Inner frame of a tilting camera ball. From the ball's centre, x right, y forward, z up, in mm:
- Tilt motor's face at x -33: four M2.5 threads on a 16 circle, 7 shaft for wires. Its screws are driven from the right.
- Bearing housing's face at x 33: 7.5 spigot, 3 long; four 2.2 self-tapping screws on a 16 circle.
- Day camera, 41 wide, 160 g: base at z -13, M2.5 threads at x ±16, y -14 and 20.
- Thermal core, 22 wide, 40 g: top at z -18, threads at (-6, 10) and (6, 26).
- Front shell's bosses end at y 33, x ±25, z ±24.
- Controller board's front at y -36, holes at x ±14, z 0.
- Brass weight, 20 x 28 x 8, on x 33 at y -33, z 2; M3 screw; slides 2.5 each way along y.
- Room: 62 radius. Jerks of 165 m/s².
- 30 yearly.

Seven neighbours meet this piece on six sides. Milled, it would need a clamping for each; sintered in PA12, all faces come in one build.

A shelf 5 mm thick fills the space between the cameras: the day camera stands on it, the thermal core hangs below. In a jerk the day camera pulls with only 0.16 x 165 = 26 N. Side walls, 4 mm thick, rise from the shelf to the motor and the bearing housing.

The housing's screws need more than 4 mm of plastic, so 5.5 mm bosses carry their holes 8 mm deep. Between them, four 5 mm holes let a driver pass right through to the motor's screws, before the cameras go in.

Four tabs, 3 mm thick, meet the front shell. A rear wall takes the controller. Beside it, a thicker pad holds a threaded insert for the weight, and a ledge guides the weight as it slides. A plastic thread would wear out with each rebalancing. The pad reaches back to y -38, 2 mm past the shelf. Flush with the shelf, it would leave only 1 mm of plastic behind the insert's 4 mm hole; an M3 insert needs about 1.6 mm, or it can bulge or split the pad as it is melted in. The longer pad leaves 3 mm.

CAD program (build123d, mm):

```python
"""Camera cradle. Joins tilt motor, cameras, controller, trim weight and the ball's front shell."""

import math
from collections import namedtuple
from build123d import *

PLAY = 0.5  # wherever a sintered piece takes another in
PITCH = {2.5: 0.45, 3: 0.5, 4: 0.7, 5: 0.8, 6: 1}
CLEAR = {2.5: 2.9, 3: 3.4, 4: 4.5, 5: 5.5}
INSERT_D = 4
GIMBAL_H = 22
ROTOR_PCD = 16
GRIP = 4
YOKE_IN = 55
CRADLE_X, SHELF_Z, SHELF_T, TAB_Y = YOKE_IN - GIMBAL_H, -13, 5, 33
CRADLE_SCREWS = [(x, z) for x in (-25, 25) for z in (-24, 24)]
DAY_SCREWS = [(x, y) for x in (-16, 16) for y in (-14, 20)]
THERMAL_SCREWS = [(-6, 10), (6, 26)]
DRIVER_Y, DRIVER_SCREW_X = -36, 14
TRIM_SIZE = (20, 28, 8)
TRIM_AT = (-33, 2)
HOUSING_PILOT = 8
LOW, HIGH = (Align.CENTER, Align.CENTER, Align.MIN), (Align.CENTER, Align.CENTER, Align.MAX)
UP = (0, 0, 1)
RIGHT = (1, 0, 0)
LEFT = (-1, 0, 0)
FORE = (0, 1, 0)
AFT = (0, -1, 0)
Bore = namedtuple("Bore", "at out d depth kind", defaults=["drill"])


def sin(angle):
    return math.sin(math.radians(angle))


def cos(angle):
    return math.cos(math.radians(angle))


def ring(pcd, count=4, start=45):
    return [(pcd / 2 * cos(start + 360 * k / count), pcd / 2 * sin(start + 360 * k / count)) for k in range(count)]


def facing(point, out, along=None):
    return Location(Plane(tuple(point), x_dir=along, z_dir=tuple(out)))


def cut(bores):
    """Sinks holes into the part that is being built. A blind thread is drilled three pitches deeper."""
    for bore in bores:
        with Locations(facing(bore.at, bore.out)):
            Cylinder(bore.d / 2, bore.depth, align=HIGH, mode=Mode.SUBTRACT)
            if bore.kind == "blind tap":
                Cylinder((bore.d - PITCH[bore.d]) / 2, bore.depth + 3 * PITCH[bore.d], align=HIGH, mode=Mode.SUBTRACT)


def peg(point, out, d, length, tip=0):
    """Adds a round boss, with a chamfered tip if it enters a bore."""
    with Locations(facing(point, out)):
        Cylinder(d / 2, length - tip, align=LOW)
        if tip:
            with Locations((0, 0, length - tip)):
                Cone(d / 2, d / 2 - tip, tip, align=LOW)


def block(xs, ys, zs, mode=Mode.ADD):
    with Locations((min(xs), min(ys), min(zs))):
        Box(abs(xs[1] - xs[0]), abs(ys[1] - ys[0]), abs(zs[1] - zs[0]), align=(Align.MIN,) * 3, mode=mode)


def outline(points, plane=Plane.XY):
    with BuildSketch(plane) as sketch:
        with BuildLine():
            Polyline(*points, close=True)
        make_face()
    return sketch.sketch


HOUSING_SCREWS = ring(ROTOR_PCD, 4, 0)

under = SHELF_Z - SHELF_T
with BuildPart() as part:
    block((-CRADLE_X, CRADLE_X), (DRIVER_Y, TAB_Y), (under, SHELF_Z))
    block((-18, 18), (DRIVER_Y, DRIVER_Y + 5), (under, 6))
    for side in (-1, 1):
        wall = outline([(-18, under), (TAB_Y, under), (TAB_Y, 29), (20, 29), (-8, 18), (-18, 8)], Plane.YZ.offset(side * CRADLE_X))
        extrude(wall, amount=GRIP, dir=(-side, 0, 0))
        for zs in ((17, 29), (-29, under)):
            block((side * 21.2, side * CRADLE_X), (TAB_Y - 3, TAB_Y), zs)
    for y, z in HOUSING_SCREWS:
        peg((CRADLE_X, y, z), LEFT, 5.5, 2 * GRIP)
    # Seat for the trim weight, which slides on a ledge
    ledge = TRIM_AT[1] - TRIM_SIZE[1] / 2 - PLAY / 2
    block((CRADLE_X - 2 * GRIP, CRADLE_X), (TRIM_AT[0] - 5, -18), (under, TRIM_AT[1] + 5))  # leaves 3 mm behind and above the insert's hole
    block((CRADLE_X, CRADLE_X + TRIM_SIZE[2]), (DRIVER_Y, -20), (ledge - 2, ledge))
    cut([Bore((CRADLE_X, *TRIM_AT), RIGHT, INSERT_D, 2 * GRIP)])
    cut([Bore((CRADLE_X, 0, 0), RIGHT, HOUSING_PILOT, GRIP), *[Bore((CRADLE_X, y, z), RIGHT, 1.7, 2 * GRIP) for y, z in HOUSING_SCREWS],
         *[Bore((CRADLE_X, y, z), RIGHT, 5, GRIP) for y, z in ring(ROTOR_PCD)],  # the driver reaches the rotor's screws through these
         Bore((-CRADLE_X, 0, 0), LEFT, 8, GRIP), *[Bore((-CRADLE_X, y, z), LEFT, CLEAR[2.5], GRIP) for y, z in ring(ROTOR_PCD)],
         *[Bore((x, TAB_Y, z), FORE, 3.2, 3) for x, z in CRADLE_SCREWS], *[Bore((x, y, SHELF_Z), UP, CLEAR[2.5], SHELF_T) for x, y in DAY_SCREWS + THERMAL_SCREWS],
         *[Bore((x, y, SHELF_Z), UP, 5, 3) for x, y in THERMAL_SCREWS], *[Bore((x, DRIVER_Y, 0), AFT, 1.7, 5) for x in (-DRIVER_SCREW_X, DRIVER_SCREW_X)]])

result = part.part
```
